The supply cord leaves our pool cleaner through the top of its shell. Design the piece that anchors it, guards it against sharp bends and seals it into the motor housing.

Heights are from the top of two fins on the housing, on the cord's axis. The cord is 8.5 mm across with a polyurethane jacket, and carries a crimped ferrule, 10 mm across, from 23 to 29. The shell has a 31 mm hole between 5.2 and 8; below it, its inside widens as a cone from 33 mm across, by 2.2 mm per millimetre of depth. The housing's entry tube is 21.2 mm outside and ends at 15. Its bore is 15.8 mm down to a step at 5.5, then 13 mm. An O-ring of 12.5 x 2 lies on the step. Keys on the fins, 2.2 mm thick and 2.5 high, reach 16.5 mm out on both sides.

The cord is pulled with 100 N and twisted, in chlorinated water 2 m deep. We need 20,000 a year.

The pull has to reach the shell, and water must not follow the cord. I mould the piece in TPU straight onto the jacket, which is also polyurethane, so they bond. It covers 70 mm of cord, 6 of them under the ferrule: 100 N over π × 8.5 × 64 = 1,710 mm² is 0.06 MPa, and the ferrule adds a step to pull on.

A flange 38 mm across fits up into the shell's cone and sits on the fins, so it is trapped both ways. Two slots over the keys stop it turning. Inside the bell a sleeve enters the tube. Its nose is 12.6 mm across, which leaves 1.6 mm for the 2 mm O-ring, a squeeze of a fifth; a shoulder at 8.5 holds the ring on its step.

Above the shell the bell narrows to 16 mm across at 29. From there the guard tapers to 10.5 mm at 68, to spread a bend: the soft wall round the cord thins from 3.75 mm to 1 mm. If guard and cord are equally soft, the stiffness drops at the mouth by (10.5 / 8.5)⁴, about 2.3 times. A guard 16 mm thick to its end would drop it there by (16 / 8.5)⁴, about 12.6 times in one step, and the cord would bend sharply at the mouth. Beads would thicken the mouth again, so it has none. The mould parts along the axis, and one slide forms the sleeve and its pocket.

The model, in CadQuery:

```python
"""Cable outlet. Anchorage and bend guard, moulded onto the cable and its ferrule: 64 mm of bond take 100 N at under 0.1 MPa.
The flange hands the pull to the shell; the sleeve inside the bell seals in the motor housing."""

import cadquery as cq

PLAY = 0.2
WALL = 2.8
CONE_TOP = 196
OUTLET_HOLE = 15.5
OUTLET_TOP, OUTLET_BELL, OUTLET_R, OUTLET_MOUTH_R, OUTLET_FLANGE_R = 256, 217, 8, 5.25, 19  # the guard tapers to its mouth, to spread a bend
CABLE_D = 8.5
FERRULE = (10, 6)
FERRULE_Z = 211
SLEEVE_R, SLEEVE_Z, OUTLET_KEY = (6.3, 7.7), (186, 196.5), (16.5, 2.2, 2.5)
PUMP_Z = 145
ENTRY_R = 10.6
ENTRY_TOP = 58
ENTRY_SEAT = 43
ENTRY_GROOVE = (7.9, 3)
BOTH = (1, -1)
OUTLET_Z = PUMP_Z + ENTRY_SEAT
CABLE_Z = (SLEEVE_Z[0] - 2 - OUTLET_Z, OUTLET_TOP + 0.5 - OUTLET_Z)


def make_cable():
    """The end of the floating cable, with a ferrule crimped on its jacket. It is drawn only to the outlet's mouth"""
    cable = cq.Workplane("XY", origin=(0, 0, CABLE_Z[0])).circle(CABLE_D / 2).extrude(CABLE_Z[1] - CABLE_Z[0])
    ferrule = cq.Workplane("XY", origin=(0, 0, FERRULE_Z - OUTLET_Z)).circle(FERRULE[0] / 2).extrude(FERRULE[1])
    return cable.union(ferrule)


under, cone, bell, top = CONE_TOP - WALL - OUTLET_Z, CONE_TOP - OUTLET_Z, OUTLET_BELL - OUTLET_Z, OUTLET_TOP - OUTLET_Z
neck, inside, entry = OUTLET_HOLE - PLAY, ENTRY_R + PLAY, ENTRY_TOP - ENTRY_SEAT
(tip_r, sleeve_r), (tip, shoulder) = SLEEVE_R, [z - OUTLET_Z for z in SLEEVE_Z]
outlet = (
    cq.Workplane("XZ")
    .polyline([(neck, cone + 3), (neck, under), (neck + 1, under), (OUTLET_FLANGE_R, under - 2.5), (OUTLET_FLANGE_R, 0),
               (inside + 0.3, 0), (inside, entry + 0.5), (sleeve_r + 1, entry + 6), (sleeve_r + 0.1, entry + 6), (sleeve_r - 0.1, shoulder),
               (tip_r, shoulder), (tip_r, shoulder - ENTRY_GROOVE[1]), (tip_r - 0.15, tip + 1), (tip_r - 0.7, tip), (0, tip), (0, top),
               (OUTLET_MOUTH_R, top), (OUTLET_R, bell)])
    .threePointArc((12.4, cone + 11.5), (neck, cone + 3))
    .close()
    .revolve(360, (0, 0), (0, 1))
)
# Slots for the keys on the housing's fins, which keep the cable from turning
slots = (
    cq.Workplane("XY")
    .pushPoints([(side * (inside + OUTLET_KEY[0]) / 2, 0) for side in BOTH])
    .rect(OUTLET_KEY[0] - inside + 2 * PLAY, OUTLET_KEY[1] + PLAY)
    .extrude(OUTLET_KEY[2] + PLAY)
)

result = outlet.cut(slots).cut(make_cable())
```
